- Joins two piston rods to a slide's table and carries front tooling.
- Datum: table's front end x 0, centreline y 0, machine base z 0.
- Table: 40 mm wide, top z 24. Its open channel spans y -14.7 to 15.3, roof z 19. M2.5 threads at y ±16.8, z 20.4.
- Each rod ends in a spool on y ±7.5, z 6.5: 5 mm neck from x 0 to 3.1, 8 mm flanges behind and ahead, ending at x 5.5. The plate is lowered over both and must not side-load them.
- A fixed rail, 12.8 mm wide, z 13 to 19, enters to x 5 at home.
- A moulded cushion at y 0, z 8.5 (5 x 2 mm head, 2.1 mm stem, 2.8 mm barb) must touch the body, at x -1.5, at home.
- Tooling: M4 at y ±15, z 13.
- Rod thrust: 70 N together. At a stop, tooling adds 150 N forward at z 13. 3,000 a year.

The features are stepped and open to two faces, so I mill the plate from 6061-T6 flat bar and anodise it. Plate and tongue are 6 + 1.5 = 7.5 mm thick, so the bar is 10 mm.

Two slots open at the lower edge. They are 5.6 mm wide through a 3 mm web and 8.6 mm ahead of it, which gives each spool 0.3 mm of float all round and 0.1 mm along the rod. Countersinks thin the web at its lower edge, so it finds the grooves when lowered.

A 15 × 7.2 mm window clears the rail. A 1.5 mm tongue fits the table's channel with 0.05 mm at each face. The rods push 17 mm below the plate's top edge and the screws sit 3.1 mm below it: 70 × 17/3.1 = 384 N. Tooling at a stop adds 150 × 10.5/3.1 = 508 N. That is 0.45 kN per screw, against a preload of about 1.2 kN. The cushion sits 0.5 mm deep, so it stands out 1.5 mm.

The part in build123d (millimetres):

```python
"""End plate, from its rear face, which lies on the table's front end, and its lower edge, which is 1.5 mm (PLATE_Z) above the machine base."""

import math
from collections import namedtuple
from build123d import *

Thread = namedtuple("Thread", "d pitch drill mouth clear")  # mouth: across the lead-in; clear: the screw's through hole
M2_5 = Thread(2.5, 0.45, 2.05, 3, 2.9)
M4 = Thread(4, 0.7, 3.3, 4.5, 4.5)
CHIP_ROOM = 1.6  # pitches of drilled hole under a blind thread
DRILL_POINT = 118
EDGE = 0.2  # broken edges
LEAD_IN = 0.3
WIDTH, HEIGHT = 40, 24
SIDES = (-1, 1)
BODY_L = 64.5
SEAT_Z = 13
BORE_Y = 7.5
BORE_Z = 6.5
GUIDE_Y, GUIDE_Z = 6.8, 16.5  # the lines of the guide's rollers, which run between the rail and a bar on each side of the table's channel
RAIL_W = 12.8
RAIL_H = 6
GUIDE_GAP = GUIDE_Y - RAIL_W / 2  # from the rollers' line to rail and bar
BAR_W = 7.5
BAR_H = 5
BAR_BACK = GUIDE_Y + GUIDE_GAP + BAR_W
PRELOAD_GAP = 0.6
TABLE_HOME = 1
TABLE_L = 65
SLAB = HEIGHT - GUIDE_Z - BAR_H / 2
PLATE_T, PLATE_Z, PLATE_H, PLATE_CHAMFER = 6, 1.5, 22, 1.5
PLATE_SCREW_Y = 16.8
PLATE_SCREW_Z = 20.4
PLATE_SINK_D = 4.8
PLATE_SINK = 2.7
PLATE_TOOL_Y, PLATE_TOOL_Z = 15, 13  # M4 tooling holes
WINDOW_W, WINDOW_H, WINDOW_R = 15, 7.2, 1.6  # takes the rail's nose at home
TONGUE_L, TONGUE_H, TONGUE_R, TONGUE_PLAY = 1.5, 3, 0.8, 0.05  # locates the plate in the table's channel; play at each face
PLATE_WEB, BUSH_FLOAT, FORK_LEAD = 3, 0.3, 0.6
FORK_MOUTH = 7.6  # countersinks on both faces thin the web toward its lower edge, where it enters the groove of a bush, the spool on a rod's end
END_BUMPER_Z = 8.5
PLATE_HOME = TABLE_HOME + TABLE_L
BUSH_D = 8
BUSH_NECK_D = 5
STUD_KEY = 3
TIP_D = 5
TIP_T = 2
STEM_D = 2.2
STEM_L = 2.5
BARB_ROOM_D = STUD_KEY  # the cushion's barb snaps out behind the stem's hole, into a bore that is open to the air
END_BUMPER_SINK = TIP_T - (PLATE_HOME - BODY_L)
FRONT = (1, 0, 0)
REAR = (-1, 0, 0)
UNDER = (Align.CENTER, Align.CENTER, Align.MAX)


def facing(points, way):
    """Places for holes whose mouths look this way."""
    return Locations(*[Plane(p, z_dir=way).location for p in points])


def point_height(d):
    return d / 2 / math.tan(math.radians(DRILL_POINT / 2))


def drill(d, depth):
    """A blind hole that ends in the drill's point."""
    Cylinder(d / 2, depth, align=UNDER, mode=Mode.SUBTRACT)
    with Locations((0, 0, -depth)):
        Cone(0, d / 2, point_height(d), align=UNDER, mode=Mode.SUBTRACT)


def countersink(mouth, d):
    Cone(d / 2, mouth / 2, (mouth - d) / 2, align=UNDER, mode=Mode.SUBTRACT)


def hole(d, depth, mouth=None):
    Cylinder(d / 2, depth, align=UNDER, mode=Mode.SUBTRACT)
    if mouth:
        countersink(mouth, d)


def tap(thread, depth, blind=False):
    hole(thread.d, depth, thread.mouth)
    if blind:
        drill(thread.drill, depth + CHIP_ROOM * thread.pitch)


def plate_outline():
    half = WIDTH / 2
    return [(-half, 0), (half, 0), (half, PLATE_H - PLATE_CHAMFER), (half - PLATE_CHAMFER, PLATE_H),
            (-half + PLATE_CHAMFER, PLATE_H), (-half, PLATE_H - PLATE_CHAMFER)]


def tongue_outline():
    """It lies between the walls of the table's channel and under its roof."""
    near, far, top = TONGUE_PLAY - BAR_BACK, BAR_BACK + PRELOAD_GAP - TONGUE_PLAY, HEIGHT - SLAB - TONGUE_PLAY - PLATE_Z
    return [(near, top - TONGUE_H), (far, top - TONGUE_H), (far, top), (near, top)]


with BuildPart() as plate:
    with BuildSketch(Plane.YZ):
        Polygon(*plate_outline(), align=None)
    extrude(amount=PLATE_T)
    chamfer(plate.faces().sort_by(Axis.X)[-1].edges(), LEAD_IN)
    with BuildSketch(Plane.YZ) as tongue:
        Polygon(*tongue_outline(), align=None)
        fillet(tongue.vertices(), TONGUE_R)
    extrude(amount=TONGUE_L, dir=REAR)
    chamfer(plate.faces().sort_by(Axis.X)[0].edges(), LEAD_IN)
    with BuildSketch(Plane.YZ):
        with Locations((0, SEAT_Z + RAIL_H / 2 - PLATE_Z)):
            RectangleRounded(WINDOW_W, WINDOW_H, WINDOW_R)
    extrude(amount=PLATE_T, both=True, mode=Mode.SUBTRACT)
    for start, d in ((0, BUSH_NECK_D), (PLATE_WEB, BUSH_D)):  # stepped slots, open below, for the floating bushes
        with BuildSketch(Plane.YZ.offset(start)):
            with Locations(*[(s * BORE_Y, 0) for s in SIDES]):
                SlotCenterToCenter(2 * (BORE_Z - PLATE_Z), d + 2 * BUSH_FLOAT, rotation=90)
        extrude(amount=PLATE_T, mode=Mode.SUBTRACT)
    with BuildSketch(Plane.YZ):
        with Locations(*[(s * BORE_Y, 0) for s in SIDES]):
            Trapezoid(BUSH_NECK_D + 2 * (BUSH_FLOAT + FORK_LEAD), FORK_LEAD, 45, align=(Align.CENTER, Align.MIN))
    extrude(amount=PLATE_WEB, mode=Mode.SUBTRACT)
    for x, way in ((0, REAR), (PLATE_WEB, FRONT)):
        with facing([(x, s * BORE_Y, 0) for s in SIDES], way):
            countersink(FORK_MOUTH, BUSH_NECK_D)
    with facing([(PLATE_T, s * PLATE_SCREW_Y, PLATE_SCREW_Z - PLATE_Z) for s in SIDES], FRONT):
        hole(PLATE_SINK_D, PLATE_SINK)
        hole(M2_5.clear, PLATE_T)
    with facing([(PLATE_T, s * PLATE_TOOL_Y, PLATE_TOOL_Z - PLATE_Z) for s in SIDES], FRONT):
        tap(M4, PLATE_T)
    with facing([(0, 0, END_BUMPER_Z - PLATE_Z)], REAR):
        hole(TIP_D + EDGE, END_BUMPER_SINK)
        hole(STEM_D, PLATE_T)
        with Locations((0, 0, -END_BUMPER_SINK)):
            countersink(STEM_D + 2 * EDGE, STEM_D)
    with facing([(PLATE_T, 0, END_BUMPER_Z - PLATE_Z)], FRONT):
        hole(BARB_ROOM_D, PLATE_T - END_BUMPER_SINK - STEM_L)

result = plate.part
```
